- Shows a delivery vehicle's fleet number on its nose; 100 a year, each with its own number.
- Datum: the foremost line of the nose, at the plate's mid-height.
- The nose is upright there and bowed sideways with a 1,500 mm radius.
- Two plastic wedges fill the gap behind the plate's ends. Their flat faces are 100 mm high and reach from 124 to 154 mm either side of the middle.
- Room: 370 mm wide and 127 mm high, between lamps, light band and the nose's lower curve.
- No screw may pierce the nose.
- Sun, rain, washing, and a push of 50 N by hand.

A number reads best on a flat face, so the plate does not follow the bow. At 154 mm from the middle the nose has fallen back 154² / 3,000 = 7.9 mm, and the wedges fill that.

The plate is 308 x 100 mm, which covers both wedge faces and stays inside the room. It is held by adhesive tape on the wedges and on the nose's foremost line, so it needs no holes.

Between the middle and a wedge 124 mm are unsupported. With 1.5 mm aluminium, a 50 N push there bends the plate by about 1 mm.

5052 sheet does not rust at its cut edges. The laser cuts the outline with 3 mm corner radii, which leave no sharp points at leg height. Paint carries the number, so every blank is the same.

The part in CadQuery (millimetres):

```python
"""Number plate, drawn lying on its back: y points up the nose and z ahead of it. The origin is the middle of the back, which is taped to the nose's foremost line."""

import cadquery as cq

PLATE_W = 308
PLATE_H = 100
PLATE_T = 1.5

plate = (
    cq.Workplane("XY")
    .box(PLATE_W, PLATE_H, PLATE_T, centered=(True, True, False))
    .edges("|Z")
    .fillet(3)
)

result = plate
```
